- Four of these in each machine, 800 a year.
- Job: a polypropylene hinge block carries a 2 kg door and is screwed to a steel plate. The screws must stay tight although the plastic creeps.
- Block: 13 mm thick, flat on the plate. Each hole is 10.5 mm wide to a depth of 8 mm from the front, and 8 mm wide from there to the plate.
- Screw: M6 socket head cap screw, with a head 10 mm across and 6 mm high. The head must not stand out of the block.
- The block must not lift off the plate.
- Water drips and cleaning agents reach it.

Creep is the problem, so the screw's force must run through metal from head to plate. The sleeve is turned from 304 bar, which stands the wet, and its parted end is faced to length.

- Length 6.5 mm: it stands on the plate, and the head ends 0.5 mm below the block's face.
- A collar of 10.3 x 1.5 mm lies on the step in the hole. Below it the sleeve is 5 mm long, as thick as the plastic there, so the collar holds the block down without crushing it.
- The 7.9 mm shank has 0.05 mm of play each side in its hole, which keeps the hinge in place.
- The bore is 6.2 mm for the M6 screw. A chamfer of 0.4 mm x 45° at the collar opens it to 7 mm, because the fillet under the screw's head may be 6.8 mm across. A sharp edge would foul that by 0.3 mm each side, so the head would not lie flat and could work loose.

The wall's section is π/4 × (7.9² − 6.2²) = 18.8 mm². At 200 MPa that carries 3.8 kN, so the screw's tightening must stay below this. The usual 7 N m for a stainless M6 is too much: with a torque factor of 0.2 it gives 7 / (0.2 × 0.006) = 5.8 kN. Tighten to 3 N m, which gives 2.5 kN, or 3.3 kN if the thread runs easily (factor 0.15).

CAD program (OpenSCAD, mm):

```openscad
// Hinge sleeve. z = 0 is the collar's top, under the screw's head and 6.5 mm below the block's front; the sleeve stands on the plate at z = -6.5.

$fn = 96;
eps = 0.01;

WALL = 12;
// under the heads of the hinge screws
SCREW_SLEEVE_D = 8;
SCREW_SLEEVE_BORE = 6.2;
SCREW_SLEEVE_BEVEL = 0.4;  // at the collar, clears the fillet under the screw's head
COLLAR_T = 1.5;
HINGE_COLLAR_D = 10.3;
DOOR_FACE = -1;
BLOCK_T = WALL - DOOR_FACE;
BLOCK_SINK = 6.5;

length = BLOCK_T - BLOCK_SINK;

module sleeve() {
    difference() {
        union() {
            translate([0, 0, -length])
                cylinder(r = SCREW_SLEEVE_D / 2 - 0.05, h = length);
            translate([0, 0, -COLLAR_T])
                cylinder(d = HINGE_COLLAR_D, h = COLLAR_T);
        }
        translate([0, 0, -length - eps])
            cylinder(d = SCREW_SLEEVE_BORE, h = length + 2 * eps);
        translate([0, 0, -SCREW_SLEEVE_BEVEL - eps])
            cylinder(d1 = SCREW_SLEEVE_BORE - 2 * eps, d2 = SCREW_SLEEVE_BORE + 2 * (SCREW_SLEEVE_BEVEL + eps), h = SCREW_SLEEVE_BEVEL + 2 * eps);
    }
}

sleeve();
```
